Keep steam and oil out of a gearbox that turns above a hot pan. The gap to close is a ring between a turning aluminium carrier and a fixed, polished steel wall.

Measure from the turning axis and from the carrier's lower face. The carrier's seat has a radius of 63.15 at the bottom and 63.3 at height 7, where a flange of radius 65.5 begins. A steel disc of radius 65.8 closes the carrier from below. The fixed wall stands at radius 66.4 and reaches past the seat at both ends.

The speed is up to 60 rpm. Temperature rises from 20 to about 120 °C, with steam, frying oil and detergent. The carrier is pulled out downward for washing and the seal must stay on it. One goes into each machine, 3,000 a year.

FKM stands 120 °C, oil and steam, but it grows more than aluminium: about (160 - 23) × 10⁻⁶ × 100 K = 1.4 %. A ring moulded to size would come loose when hot. So the bore is 62 mm in radius and is stretched 1.15 mm at the seat's bottom and 1.3 mm at the flange, 1.9 to 2.1 %, and it still grips at 120 °C.

The body is 2 mm thick and 7 high, which fills the seat up to the flange. A lip 0.6 to 0.7 mm thick starts at its top and slopes down and out. It opens toward the pan, so pressure from below pushes it against the wall. As moulded it reaches 66.6; stretched on, it moves out by more than 1 mm and bends against the wall all round.

The heel stands 0.4 mm below the carrier's face and is pressed by the disc's edge, which closes the path behind the seal. The mould parts at the lip's edge.

CAD program (build123d, mm):

```python
"""Rim seal. At its moulded size. Stretched onto the carrier, it grips even in steam: its lip runs on the fixed wall, which is the inside of the gear can, and its heel bears on the disc's edge"""

import math
from build123d import *

CAN_R = 67.2
CAN_T = 0.8
RIM_SEAT = 63.3
RIM_SEAL_H = 7
RIM_SEAL_T, RIM_SEAL_ROOT, RIM_SEAL_STRETCH, RIM_SEAL_PRESS = 2, 5.5, 1.3, 0.2
MIDDLE = [(0, 0)]


def rounded(before, corner, after, radius):
    """Start, middle and end of the arc that rounds a corner."""
    a, b = (before - corner).normalized(), (after - corner).normalized()
    half = math.radians(a.get_angle(b)) / 2
    run = radius / math.tan(half)
    return corner + a * run, corner + (a + b).normalized() * (radius / math.sin(half) - radius), corner + b * run


def figure(*corners):
    """A flat face through corners (x, y), or (x, y, radius) where one is rounded."""
    points = [Vector(*c[:2]) for c in corners]
    turns = [rounded(points[k - 1], p, points[(k + 1) % len(points)], c[2]) if len(c) > 2 else (p,) for k, (p, c) in enumerate(zip(points, corners))]
    edges = []
    for turn, following in zip(turns, turns[1:] + turns[:1]):
        if len(turn) == 3:
            edges.append(Edge.make_three_point_arc(*turn))
        if (following[0] - turn[-1]).length > 1e-6:
            edges.append(Edge.make_line(turn[-1], following[0]))
    return Face(Wire(edges))


def turned(*corners, at=MIDDLE, mode=Mode.ADD):
    """Revolves a half section (radius, z) about the z axis."""
    solid = Solid.revolve(Plane.XZ * figure(*corners), 360, Axis.Z)
    add([Pos(x, y) * solid for x, y in at], mode=mode)


RIM_SEAL_BORE = RIM_SEAT - RIM_SEAL_STRETCH
RIM_SEAL_BACK, RIM_SEAL_LIP = RIM_SEAL_BORE + RIM_SEAL_T, CAN_R - CAN_T + RIM_SEAL_PRESS
RIM_SEAL_SECTION = [(RIM_SEAL_BORE, 0.5), (RIM_SEAL_BACK - 0.4, -0.4), (RIM_SEAL_BACK, -0.4), (RIM_SEAL_BACK, RIM_SEAL_ROOT), (RIM_SEAL_LIP - 0.5, 1.6), (RIM_SEAL_LIP, 1.9),
                    (RIM_SEAL_BACK, RIM_SEAL_H), (RIM_SEAL_BORE, RIM_SEAL_H)]

with BuildPart() as seal:
    turned(*RIM_SEAL_SECTION)

result = seal.part
```
